The body is the core of a small watch screwdriver: it carries the blade, a finger grip and a swivelling head. Positions are measured back from its nose face.

- Blade: 0.79 mm round, square-ended, 7 mm inside, within 0.05 mm of the axis. Its flat, 0.1 mm deep, is centred at 4.8 mm.
- A bought M1.6 × 0.35 set screw, 1.5 mm long, with a 0.8 mm flat point and 0.4 mm bevel, presses on that flat and must lie below the surface.
- Grip: from 9.1 to 48.1 mm, 4.1 mm outside, at least 0.6 mm thick; passes 15 N mm.
- Head: 4.1 mm neck starting at 64.5 mm; bore 2.5 mm to 68.8, then 2.0 mm to 71.3. Three springy claws narrow to 1.3 mm at 74.3. A thrust face lies at 75.3.
- Head loads: 30 N thrust, 15 N pull, 15 N sideways at 77 mm. Low drag matters.
- Damp hands; 10,000 a year.

The blade, grip and head lie on one axis, so the body is a single turned piece. Stainless steel 303 cuts freely and resists sweat, and ground 4 mm bar needs no cut at its full diameter.

The 0.85 mm bore leaves the blade 0.03 mm off centre; a bore over 0.89 mm would miss the limit. The set screw's hole is flat-bottomed and stops 0.025 mm short of the bore's far wall, which therefore backs the blade under the screw. Its tapping runs 1.875 mm deep, so the lead lies beyond the screw's last full thread.

The grip's seat is 2.9 mm across, which leaves a 0.6 mm wall; a straight knurl, drawn plain, keys it.

The pin has 0.1 mm of play: 2.4 mm at the root, then 1.9 mm. At the root the side push gives 15 × 12.7 / 1.36 = 140 MPa. A 1.0 mm waist makes room for the claws, and a 1.9 mm ridge holds them. The end cone spreads them at assembly and leaves a 1.2 mm thrust face, whose small radius keeps drag low.

The part in OpenSCAD (millimetres):

```openscad
/*
Body. Along z, from the nose face to the pivot pin; the set screw's hole opens toward +x.
*/

$fn = 96;
eps = 0.01;

BORE_D = 0.85;  // the blade stands in the drill's cone
BORE_DEPTH = 7.0;
SCREW_AT = 4.8;
SCREW_D = 1.6;
SCREW_PITCH = 0.35;
BANDS = 13;
BAND_PITCH = 3.0;
BAND_L = 2.2;
COLLAR_L = 0.4;  // at each end of the grip, outside its 13 evenly spaced bands of ribs
GRIP_L = (BANDS - 1) * BAND_PITCH + BAND_L + 2 * COLLAR_L;
HEAD_L = 12.5;
DISH_DEPTH = 0.5;
PIVOT_D = 2.0;  // the bearing bore
PIVOT_L = 6.8;
SOCKET_D = 2.5;
SOCKET_L = 4.3;
CLAW_L = 3.0;
CATCH = 0.3;  // each claw's hold on the ridge
CAP_T = 1.2;
CAP_AT = HEAD_L - DISH_DEPTH - CAP_T;
BODY_D = 4.0;
BODY_L = 64.3;
NOSE_L = 9.1;
NOSE_FACE_D = 2.8;
CONE_L = 1.5;
NOSE_R = 0.4;
EDGE = 0.1;
MOUTH_D = 1.5;  // a centre, which also leads the blade in
MOUTH_ANGLE = 60;
TAP_DRILL_D = SCREW_D - SCREW_PITCH;
TAP_DRILL_DEPTH = 2.4;  // flat-bottomed, just short of the bore's far wall, which backs the blade under the screw
TAP_DEPTH = TAP_DRILL_DEPTH - 1.5 * SCREW_PITCH;  // to the tip of a bottoming tap, whose lead lies past the screw's last full thread
DRILL_POINT = 118;
SEAT_D = 2.9;  // the grip's seat
SEAT_END = NOSE_L + GRIP_L;
// in the moulded head
PLAY = 0.1;
END_PLAY = 0.2;
CLAW_PLAY = 0.3;
NECK_GAP = 0.2;  // the neck clears the shoulder, so that the pin's small end takes all the thrust
ROOT_D = SOCKET_D - PLAY;
ROOT_L = SOCKET_L - 0.2;  // ends short of the bore's step
PIN_D = PIVOT_D - PLAY;
CLAW_D = PIN_D - 2 * CATCH;
WAIST_D = CLAW_D - CLAW_PLAY;
LEAD_L = 0.6;
LEAD_ANGLE = 30;
HEAD_AT = BODY_L + NECK_GAP;
WAIST_AT = HEAD_AT + PIVOT_L;
RIDGE_AT = WAIST_AT + CLAW_L + END_PLAY;
PIN_END = HEAD_AT + CAP_AT;

PIN_TIP_D = PIN_D - 2 * LEAD_L * tan(LEAD_ANGLE);

r = BODY_D / 2;
seat = SEAT_D / 2;
root = ROOT_D / 2;
pin = PIN_D / 2;
waist = WAIST_D / 2;

// Rounding between the nose face and the nose cone
nose_turn = 90 - atan((r - NOSE_FACE_D / 2) / CONE_L);
nose_x = NOSE_FACE_D / 2 - NOSE_R * tan(nose_turn / 2);
nose_steps = 24;
nose_arc = [
    for (i = [0:nose_steps])
        let (a = -90 + nose_turn * i / nose_steps)
        [nose_x + NOSE_R * cos(a), NOSE_R + NOSE_R * sin(a)]
];

module blank() {
    rotate_extrude()
        polygon(concat(
            [[0, 0]],
            nose_arc,
            [
                [r, CONE_L], [r, NOSE_L],
                [seat, NOSE_L], [seat, SEAT_END], [r, SEAT_END], [r, BODY_L - EDGE], [r - EDGE, BODY_L],
                [root, BODY_L], [root, BODY_L + ROOT_L], [pin, BODY_L + ROOT_L],
                [pin, WAIST_AT], [waist, WAIST_AT], [waist, RIDGE_AT],
                [pin, RIDGE_AT], [pin, PIN_END - LEAD_L], [PIN_TIP_D / 2, PIN_END], [0, PIN_END]
            ]
        ));
}

// Blade bore
module blade_bore() {
    bore = BORE_D / 2;
    mouth = MOUTH_D / 2;
    rotate_extrude()
        polygon([
            [0, -eps], [mouth + eps * tan(MOUTH_ANGLE / 2), -eps],
            [bore, (mouth - bore) / tan(MOUTH_ANGLE / 2)], [bore, BORE_DEPTH],
            [0, BORE_DEPTH + bore / tan(DRILL_POINT / 2)]
        ]);
}

// Tapped hole, which ends in the bore
module tapped_hole() {
    translate([r, 0, SCREW_AT])
        rotate([0, -90, 0])
            translate([0, 0, -eps]) {
                cylinder(d = TAP_DRILL_D, h = TAP_DRILL_DEPTH + eps);
                cylinder(d = SCREW_D, h = TAP_DEPTH + eps);
            }
}

module body() {
    difference() {
        blank();
        blade_bore();
        tapped_hole();
    }
}

body();
```
